- Gives a small indoor robot its grip on tables and printed paper mats.
- Sits on an ABS hub. Along the axle from the hub's web (z = 0), the rim runs to z = 12 and tapers from 44.25 to 44 mm across. The web behind it is 46 mm across.
- The axle is 25 mm above the table.
- The robot steers by the difference between two wheels, so the line of contact must stay at z = 6.
- Load 12 N; up to 12 N of traction at stall, and side scrub when turning on the spot.
- The outer end of the rim has no lip.
- Must not come off in a child's hands.
- Needed: 40,000 a year.

A separate stretched ring could creep or be pulled off over the rim's open end. I mould TPE directly over the hub instead. Nothing but the bond holds it outward, so the grade must be one that bonds to ABS, and a pull test has to prove it.

The tread is crowned: 50 mm across in the middle and 48 mm at both edges. It therefore touches the table near z = 6, and the track that the steering reckons with stays the same when the robot leans a little.

The section is about 2 mm thick at the edges and 3 mm at the crown, over the full 12 mm of the rim. The crown is also where the mould parts, because it is the largest diameter and both halves draw off it freely.

The part in CadQuery (millimetres):

```python
"""Tyre. z runs outward along the axle from the shoulder of the servo's output; the hub's web, the brief's z = 0, is at z = 8 here."""

import math
import cadquery as cq

WHEEL_D = 50
TRACK = 114
DRAFT = 1
RIB_DRAFT = 0.6
OUTPUT_SHOULDER = 13
WHEEL_SERVO_X, TYRE_WIDE, RIM_D = 30, 12, 44


def lean(high, draft=DRAFT):
    return abs(high) * math.tan(math.radians(draft))


TYRE_Z = (TRACK - TYRE_WIDE) / 2 - WHEEL_SERVO_X - OUTPUT_SHOULDER

low, high = (WHEEL_D / 2 - 1, TYRE_Z), (WHEEL_D / 2 - 1, TYRE_Z + TYRE_WIDE)
tyre = (
    cq.Workplane("XZ")
    .moveTo(*low)
    .lineTo(RIM_D / 2 + lean(TYRE_WIDE, RIB_DRAFT), low[1])
    .lineTo(RIM_D / 2, high[1])
    .lineTo(*high)
    .threePointArc((WHEEL_D / 2, TYRE_Z + TYRE_WIDE / 2), low)
    .close()
    .revolve(360, (0, 0, 0), (0, 1, 0))
)

result = tyre
```
